The head of a figure-shaped robot, about 1 kg, must sit on a fixed steel neck tube and face exactly forward each time it is refitted. The tube is 25 mm outside with a 2 mm wall, and its end comes flush with the underside of the head's floor. That floor is a plastic flat 100 mm across and 4 thick, with four M4 fixing points at 36 mm from the centre, at front, back and both sides. Below it, 26 mm of height is free. In the tube's wall, 14 mm below its end, two 4.2 mm holes face the back, 45 degrees to either side of the middle. A scarf hides the joint, and the technician works from behind. Allow for a 50 N knock 98 mm above the floor. One per robot, 100 a year.

A knock of 50 N at 98 mm is 4.9 N m, and the plastic floor should feel it spread out. So I turn a flanged collar from aluminium: a flange of 86 mm, 4 thick, on a barrel of 40 mm, 24 high in all. Four 4.5 mm holes in the flange meet the head's fixing points, and the screw heads clear the barrel.

The bore is 25.25 mm, so it slides on to the tube, and the set screws take up the play. It holds the tube over the full 24 mm, which leaves the knock as roughly 300 N at each end.

Two M6 holes, 10 mm above the lower end and 90 degrees apart, face the back, where the technician is. Dog-point set screws there enter holes in the tube's wall, so the head returns to the same height and direction and can't twist. The barrel's 7.4 mm wall gives them seven turns of thread.

CAD program (build123d, mm):

```python
"""Neck collar. z = 0 is its lower end; its flange meets the underside of the head's floor at z = 24, and +y is the back."""

from math import cos, radians, sin
from build123d import *

HEAD_SCREW_R = 36
PLATE_T = 4
TUBE_SEAT_D = 25.25
COLLAR_D, COLLAR_FLANGE_D, COLLAR_H, COLLAR_SCREW_Z = 40, 86, 24, 10  # its set screws' points enter holes in the neck tube
UP = (Align.CENTER, Align.CENTER, Align.MIN)
CLEAR = {3: 3.4, 4: 4.5, 5: 5.5, 6: 6.6, 8: 9}  # clearance holes


def polar(radius, angle):
    return radius * cos(radians(angle)), radius * sin(radians(angle))


def at(x, y, z, way=(0, 0, 1), across=None):
    """A place whose z axis points that way."""
    return Location(Plane((x, y, z), x_dir=across, z_dir=way))


def turned(*profile):
    """A solid of revolution about z from its corners: diameter, z."""
    with BuildPart() as part:
        with BuildSketch(Plane.XZ):
            Polygon(*[(d / 2, z) for d, z in profile], align=None)
        revolve(axis=Axis.Z)
    return part.part


COLLAR_SPOTS = [at(0, 0, COLLAR_SCREW_Z, polar(1, a)) for a in (45, 135)]
COLLAR_PROFILE = [(TUBE_SEAT_D + 1, 0), (COLLAR_D - 1, 0), (COLLAR_D, 0.5), (COLLAR_D, COLLAR_H - PLATE_T), (COLLAR_FLANGE_D, COLLAR_H - PLATE_T),
                  (COLLAR_FLANGE_D, COLLAR_H), (TUBE_SEAT_D, COLLAR_H), (TUBE_SEAT_D, 0.5)]

blank = turned(*COLLAR_PROFILE)
with BuildPart() as part:
    add(blank)
    with PolarLocations(HEAD_SCREW_R, 4):
        Cylinder(CLEAR[4] / 2, COLLAR_H, align=UP, mode=Mode.SUBTRACT)
    with Locations(*COLLAR_SPOTS):
        Cylinder(3, COLLAR_D / 2 + 1, align=UP, mode=Mode.SUBTRACT)

result = part.part
```
